- Carries the turning half of a drone's motor in two bearings and centres the propeller. The propeller is bolted to the rotor, so drive torque bypasses this part.
- Datum: the motor's base, with height up its axis.
- Bearings: 12 mm bore, 6 mm wide, at 0 to 6 and 23 to 29 mm, with 1 mm shims below the lower and above the upper.
- A retaining clip for a 9 mm groove goes under the lower shim.
- Rotor hub: 12 mm bore from 30 to 38.5 mm, then a 16.4 mm recess up to 40 mm. It pulls upward.
- Propeller: 10 mm bore, from 40 to 47 mm.
- Loads: 74 N of lift, 5.8 N m of tilt, at up to 3,100 rpm.
- Melt water and -50 °C.
- 600 a year.

The tilt sets the section and the lift sets the shape. I turn the shaft from 303 stainless, grind the seats and passivate it against melt water.

The journal is 12 mm with a 6 mm bore from below to save mass. At the upper bearing 5.8 N m on 159 mm³ gives 36 MPa. The bore stops at 29 mm, so the hub's seat is solid. That seat is ground oversize for a press fit, because it must hold the tilt over only 8.5 mm.

A 16 mm head sits in the hub's recess. Lift pushes the hub against the head and runs down the shaft to the clip, so it never relies on the press fit. The head ends 0.4 mm below the propeller's face and keeps clear of it. Above it a 9.95 mm pilot, chamfered at the tip, centres the propeller. A 60° centre in the lower end supports the part for grinding.

The model, in build123d:

```python
"""Shaft."""

import math
from build123d import *

BELL_HUB_Z = 30
SHAFT = [(11, -4), (12, -3.5), (12, BELL_HUB_Z), (12.05, BELL_HUB_Z + 0.5), (12.05, 38.5), (16, 38.5)]  # ground; the journal is j5, the seat in the bell 12 x6
SHAFT_HEAD, SHAFT_BORE, CENTRE_HOLE = [(16, 39.6), (9.95, 39.6), (9.95, 47.5), (8.95, 48)], (6, 33), 6
CLIP_GROOVE = (9, -2.15, 1.15)
UP = (Align.CENTER, Align.CENTER, Align.MIN)


def section(outside, inside=None, axis="Z"):
    """The half section of a turned piece, from its outer and inner outlines."""
    inside = inside or [(0, outside[0][1]), (0, outside[-1][1])]
    points = [(d / 2, s) if axis == "Z" else (s, d / 2) for d, s in [*outside, *inside[::-1]]]
    with BuildSketch(Plane.XZ) as sketch:
        with BuildLine():
            Polyline(points, close=True)
        make_face()
    return sketch.sketch


def groove(root, start, width, axis="Z", top=200):
    return section([(top, start), (top, start + width)], [(root, start), (root, start + width)], axis)


with BuildPart() as shaft:
    revolve(section(SHAFT + SHAFT_HEAD), Axis.Z)
    revolve(groove(*CLIP_GROOVE), Axis.Z, mode=Mode.SUBTRACT)
    with Locations((0, 0, SHAFT[0][1])):
        Cone(CENTRE_HOLE * math.tan(math.radians(30)), 0, CENTRE_HOLE, align=UP, mode=Mode.SUBTRACT)
        Cylinder(SHAFT_BORE[0] / 2, SHAFT_BORE[1], align=UP, mode=Mode.SUBTRACT)

result = shaft.part
```
